The spindle turns a microwave probe about its own axis at the end of a boom. Design it for five machines a year.

Datum: front face of the front bearing, forward positive, in mm.

- Two angular contact bearings, 25 × 52 × 15, at 0 to −15 and −35 to −50. The front inner ring is 33.6 mm over its land. An M20 × 1 locknut, 6 mm thick, clamps them from behind.
- A clamp coupling with a 16 mm bore spans −66 to −98. The gear's shaft fills it up to −83.
- A fixed cover with a 41 mm hole ends at +10 and is fitted over the spindle's front.
- The boom has a 40 mm socket, 50 mm deep, starting at +14. Two M6 screws enter it from one side at +26 and +52.
- Load: a 5 kg probe centred at +494, boom and flange of 1.6 kg, and 10 N·m of torque.

Everything threads on from one end or the other, so the diameters step up toward the front: 16, 20, 25, 32 and 40 mm. It is turned from C45 bar, and the bearing journal is ground.

The journal is 25.011 mm, a light press in the bearings. A 32 mm collar stops the front inner ring and stays inside its 33.6 mm land, so it does not rub on the outer ring. The M20 thread sits behind a relief groove, so the nut clamps the bearings and not the shaft.

The nose is 39.98 mm across and 50 mm long. It fills the boom's socket and still passes through the cover's 41 mm hole. Two M6 threads in its side take the boom's screws.

Probe and boom bend the journal with about 27 N·m, which is 18 MPa. The tail ends at −80, 3 mm short of the gear's shaft.

The model, in CadQuery:

```python
"""Spindle. z runs forward along its axis; the front face of the front bearing, the brief's datum, is at z = 146."""

import cadquery as cq

PITCH = {3: 0.5, 4: 0.7, 5: 0.8, 6: 1, 8: 1.25, 10: 1.5, 12: 1.75, 16: 2, 20: 2.5, 30: 3.5}
TAP_DRILL = {3: 2.5, 4: 3.3, 5: 4.2, 6: 5, 8: 6.8, 10: 8.5, 12: 10.2, 16: 14, 20: 17.5, 30: 26.5}
LEAD_IN = 1
PRESS = 0.011
LOCATING = 0.02  # g6 in H7
BALL_BEARING = (25, 52, 15)
SPIGOT = 4
HEAD = (86, 80, 150)
SPACER_L = 20
HEAD_SEAT = HEAD[2] - SPIGOT - 2 * BALL_BEARING[2] - SPACER_L
SPINDLE_NUT, SPINDLE_TAIL, SPINDLE_COLLAR, SPINDLE_NOSE = (20, 32, 6, 1), 66, 32, (40 - LOCATING, 160, 210)  # KM4 nut
ROLL_COUPLING = (16, 34, 32)
BOOM_SCREWS = (12, 38)


def tap(plane, points, m, depth):
    """Blind threads, drilled three pitches deeper."""
    threads = plane.pushPoints(points).circle(m / 2).extrude(depth)
    drilled = plane.pushPoints(points).circle(TAP_DRILL[m] / 2).extrude(depth + 3 * PITCH[m])
    return threads.union(drilled)


SPINDLE_THREAD = (HEAD_SEAT - 10, HEAD_SEAT - 1)

tail, thread, journal, (nose, start, end) = ROLL_COUPLING[0], SPINDLE_NUT[0], BALL_BEARING[0] + PRESS, SPINDLE_NOSE
(first, last), shoulder = SPINDLE_THREAD, HEAD[2] - SPIGOT

# The section of the turned piece, chamfers included
section = [
    (0, SPINDLE_TAIL),
    (tail / 2 - 0.5, SPINDLE_TAIL),
    (tail / 2, SPINDLE_TAIL + 0.5),
    (tail / 2, first),
    (thread / 2 - LEAD_IN, first),
    (thread / 2, first + LEAD_IN),
    (thread / 2, last),
    (thread / 2 - 0.8, last),
    (thread / 2 - 0.8, last + 3),
    (journal / 2 - LEAD_IN, last + 3),
    (journal / 2, last + 3 + LEAD_IN),
    (journal / 2, shoulder),
    (SPINDLE_COLLAR / 2, shoulder),
    (SPINDLE_COLLAR / 2, start),
    (nose / 2 - 0.5, start),
    (nose / 2, start + 0.5),
    (nose / 2, end - LEAD_IN),
    (nose / 2 - LEAD_IN, end),
    (0, end),
]
spindle = cq.Workplane("XZ").polyline(section).close().revolve(360, (0, 0, 0), (0, 1, 0))

boom_side = cq.Workplane("XZ", origin=(0, nose / 2, 0))
result = spindle.cut(tap(boom_side, [(0, start + z) for z in BOOM_SCREWS], 6, 14))
```
